A mower's front wheel swivels on this upright pin. The pin also drops 5 mm when the mower is lifted, which a switch detects by a magnet.

Heights are measured from the top of the caster arm:
- Below 0: the arm's hole, 8 mm across and 6 deep, with a short cone at its end and 11 mm of hole beyond, threaded M6 after the first 2 mm.
- 0 to 31: two plain bushes with 8.04 mm bores, flange face to flange face.
- At rest, a ring magnet, 15 x 8 x 3 mm, hangs 5 mm above the upper bush and must move with the pin.
- Above the magnet there is room for 5 mm more, and access for a key.

Load: 150 N sideways at the wheel's axle, 57 mm below the arm's top. Rain and grit reach the lower end. 24,000 a year.

From the arm's top, the bushes take 31 mm, the drop 5 and the magnet 3. With 6 mm sunk in the arm, the shank is 45 mm long under its head.

The knock bends it with 150 x 57 = 8,550 N mm at the arm's mouth. A shank of 7.96 mm sees 173 MPa there, which headed stainless 304 carries. An M6 thread at that place, 4.8 mm at its root, would see about 800 MPa and fail; that is why the shank goes down into the arm before the thread begins.

The head, 12 mm across and 3.5 high, keeps the magnet from sliding off upward and has a 4 mm hexagon socket for the key. It does not hold the magnet up: the 8 mm bore is loose on the 7.96 mm shank, so the magnet would slide down and lie on the upper bush whether the mower stands or is lifted. The magnet is therefore glued to the pin, tight under the head, before the pin goes in. A cone of 0.6 mm leads from shank to thread.

A headed pin with a rolled thread wastes no bar, which counts at 24,000 a year.

The part in FreeCAD (millimetres):

```python
"""Caster stem. z = 0 is the face under the head, 39 mm above the arm's top; the thread points down."""

import math
import FreeCAD as App
import Part
from FreeCAD import Vector


def ring_of(r, count, start=45, x=0):
    return [(x + r * math.cos(a), r * math.sin(a)) for a in (math.radians(start + 360 * k / count) for k in range(count))]


STEM_D = 8
STEM_L = 39
STEM_SUNK = 6
STEM_CONE = 0.6
STEM_THREAD = 12
HEAD_D, HEAD_T = 12, 3.5


def outline(corners, z=0.0):
    """A closed wire through corners (x, y)."""
    points = [Vector(x, y, z) for x, y in corners]
    return Part.makePolygon(points + points[:1])


def section(*points):
    """A half section through (radius, height), for revolving about z."""
    spots = [Vector(r, 0, z) for r, z in points]
    return Part.Face(Part.makePolygon(spots + spots[:1]))


def polygon_of(across, corners=6):
    return ring_of(across / 2 / math.cos(math.pi / corners), corners, 0)


length = STEM_L + STEM_SUNK

r, tip = STEM_D / 2 - 0.02, -length - STEM_CONE - STEM_THREAD
pin = section((0, tip), (2.4, tip), (3, tip + 0.6), (3, -length - STEM_CONE), (r, -length), (r, 0),
              (HEAD_D / 2, 0), (HEAD_D / 2, HEAD_T - 0.5), (HEAD_D / 2 - 0.5, HEAD_T), (0, HEAD_T))
pin = pin.revolve(Vector(0, 0, 0), Vector(0, 0, 1), 360)
pin = pin.cut(Part.Face(outline(polygon_of(4), z=HEAD_T)).extrude(Vector(0, 0, -2.5)))

result = pin
Part.show(result)
```
